This is the top of a loading table where a robot picks up and sets down castings of 2 kg. Positions are from the front left corner, in mm.
- Frame below: welded steel tube with an outline of 1,240 × 1,160. Its rails are 60 wide, with nothing between them. The top is welded on.
- On top: three rest blocks at (345, 1000), (660, 1000) and (920, 1000), and a locating pin at (660, 1085). Each is held by an M8 screw from below.
- Someone of 100 kg may kneel in the middle to clean. It may give a few millimetres, but must not stay bent.
- Abrasive dust, dropped castings.
- Quantity: 40 a year.

The size follows the frame, so the real choice is thickness. The open field is 1,120 × 1,040. With 100 kg in the middle and edges that are free to tilt, a 6 mm steel plate gives about 3 mm. At 4 mm it would be about 6. Stiffness in bending goes with the cube, which alone would give over 10, but a plate that sags by more than its own thickness also carries by stretching. That is still twice as much, and more than a few millimetres. So 6 mm it is, and no ribs are needed below, where the screws have to be reached.

The blocks stand only 100 mm from the rear rail, where the plate hardly moves, so they keep their height for the robot.

S235 welds to the frame and survives dropped castings. The plate weighs 68 kg. It is laser-cut in one pass, with four 9 mm holes, whose half millimetre of play at each side lets the blocks be lined up before they are tightened. The corners have a 6 mm radius, like the tube below.

The model, in build123d:

```python
"""Table deck."""

from build123d import *

CLEARANCE = {3: 3.4, 4: 4.5, 5: 5.5, 6: 6.6, 8: 9, 10: 11, 12: 13.5, 16: 17.5, 20: 22}
WALL_PLATE = 6
TABLE = (1240, 1160, 805)
TUBE_WALL = 3
TABLE_DECK = 6
REST_BLOCKS = [(345, 1000), (660, 1000), (920, 1000)]
GAUGE_POST = (660, 1085, 16, 230)


def outline(points, plane=Plane.XY, radii=0):
    """A polygon, with one corner radius or one for each corner."""
    radii = list(radii) if isinstance(radii, (list, tuple)) else [radii] * len(points)
    with BuildSketch() as sketch:
        Polygon(*points, align=None)
        for point, radius in zip(points, radii):
            if radius:
                fillet(sketch.vertices().sort_by_distance((*point, 0))[0], radius)
    face = sketch.face()
    return plane * (face if face.normal_at().Z > 0 else -face)


def plate(length, width, thickness, corner=0, middle=(0, 0)):
    spots = [(middle[0] + a * length / 2, middle[1] + b * width / 2) for a, b in ((-1, -1), (1, -1), (1, 1), (-1, 1))]
    extrude(outline(spots, radii=corner), thickness)


def cut_out(spots, size, plane=Plane.XY, corner=2):
    """Round holes of one diameter, or windows (length, width), through a sheet that lies on the plane."""
    with BuildSketch(plane) as openings, Locations(*spots):
        RectangleRounded(*size, corner) if isinstance(size, tuple) else Circle(size / 2)
    extrude(openings.sketch, 2 * WALL_PLATE, both=True, mode=Mode.SUBTRACT)


DECK_FITTINGS = [*REST_BLOCKS, GAUGE_POST[:2]]

with BuildPart() as deck:
    plate(*TABLE[:2], TABLE_DECK, 2 * TUBE_WALL, (TABLE[0] / 2, TABLE[1] / 2))
    cut_out(DECK_FITTINGS, CLEARANCE[8])

result = deck.part
```
